- A load hangs by a ring under a drone's release unit. When it swings up in flight, it must strike something soft and not the unit's metal floor.
- Datum: the centre of the floor's flat underside. The part's middle lies at x 7, y 13 mm, and its long side is turned 30° from x, so that the end at greater x lies nearer the slot.
- Round the floor runs a lip, 1.4 mm deep, whose inner edge is at 28 mm radius.
- A slot for a moving part crosses the floor; its near edge is at y 3 mm.
- That part carries a metal lever, which slides along under the slot from 1.9 mm below the floor downward and reaches y 4 mm.
- The load weighs up to 0.93 kg.
- Rain, salt spray and sun.
- 15,000 a year, one for each release.

This needs only a small area of weatherproof rubber, so I die-cut it from chloroprene sheet and glue it to the floor.

The sheet is 5 mm thick. The lip round the floor is 1.4 mm deep, so a pad of 1.5 mm sheet would stand only 0.1 mm proud of it. That is too little: such sheet can be 0.2 mm thin, and a knock soon squeezes out 0.1 mm, so a load that reaches the lip would strike metal. At 5 mm the pad stands 3.6 mm proud, and still 1.9 mm when squeezed by a third.

A pad this thick hangs beside the lever. With its middle at y 13 mm, as the datum has it, only 0.7 mm would lie between them, and the rubber bulges further than that when squeezed by a third. So I glue it on 2 mm further out, with its middle at x 7, y 15 mm, which leaves 2.7 mm. The floor is flat there too, so it needs no change.

In plan it is 20 x 11 mm. That fits between the slot and the lip and gives about 200 mm² for the glue. The corners have a 4 mm radius, so no sharp corner is left for a swinging load to catch and peel.

The rubber softens the knock and protects the surface under it, but it can't absorb a hard swing of the full 0.93 kg: squeezed by a third, it takes up only about 0.5 J, which the load already brings at 1 m/s. How long the pad and its bond last is to be tested.

The model, in build123d:

```python
"""Release bumper. The origin is the middle of the glued face, which goes at x 7, y 15 on the floor; z points down, away from the floor."""

import math
from build123d import *

HERE = Location()
DRAFT = 1
BUMPER = (20, 11, 5, 4)  # length, width, thickness, corner radius; thick enough to stand proud of the floor's 1.4 lip when squeezed


def outline(corners, inset=0.0, z=0.0):
    """A face from corners (x, y) or (x, y, radius), with every side moved in by inset."""
    points = [Vector(c[0], c[1], z) for c in corners]
    sense = math.copysign(1, sum(a.cross(b).Z for a, b in zip(points, points[1:] + points[:1])))
    bends = []
    for k, point in enumerate(points):
        come, go = (point - points[k - 1]).normalized(), (points[(k + 1) % len(points)] - point).normalized()
        point += Vector(0, 0, sense).cross(come + go) * (inset / (1 + come.dot(go)))
        turn = sense * math.atan2(come.cross(go).Z, come.dot(go))
        radius = max(corners[k][2] - inset * math.copysign(1, turn), 0.4) if len(corners[k]) > 2 else 0
        reach = radius * math.tan(abs(turn) / 2)
        bends.append((point - come * reach, come, point + go * reach))
    edges = []
    for (start, come, end), (following, _, _) in zip(bends, bends[1:] + bends[:1]):
        if (end - start).length > 1e-6:
            edges.append(Edge.make_tangent_arc(start, come, end))
        if (following - end).length > 1e-6:
            edges.append(Edge.make_line(end, following))
    return Face(Wire(edges))


def oblong(x0, x1, y0, y1, *radius):
    return [(x0, y0, *radius), (x1, y0, *radius), (x1, y1, *radius), (x0, y1, *radius)]


def centred(length, width, *radius, x=0, y=0):
    return oblong(x - length / 2, x + length / 2, y - width / 2, y + width / 2, *radius)


def feature(solids, at, mode):
    """Adds or cuts solids at each place in the part being built, and hands them back."""
    placed = [solid.moved(place) for place in (at if isinstance(at, list) else [at]) for solid in solids]
    if mode != Mode.PRIVATE:
        add(placed, mode=mode)
    return placed


def tiers(plan, levels, at=HERE, mode=Mode.ADD):
    """A ruled loft of a plan through levels (z, inset); a level may bring its own plan."""
    wires = [outline(own[0] if own else plan, inset, z).outer_wire() for z, inset, *own in levels]
    return feature([Solid.make_loft(wires, ruled=True)], at, mode)


def pad(plan, z0, z1, draft=DRAFT, at=HERE, mode=Mode.ADD):
    """A plan extruded from z0 to z1, narrowing by the draft."""
    if draft:
        return tiers(plan, [(z0, 0), (z1, abs(z1 - z0) * math.tan(math.radians(draft)))], at, mode)
    return feature([Solid.extrude(outline(plan, 0, z0), (0, 0, z1 - z0))], at, mode)


def block(length, width, height, *radius):
    with BuildPart() as part:
        pad(centred(length, width, *radius), 0, height, 0)
    return part.part


result = block(*BUMPER)
```
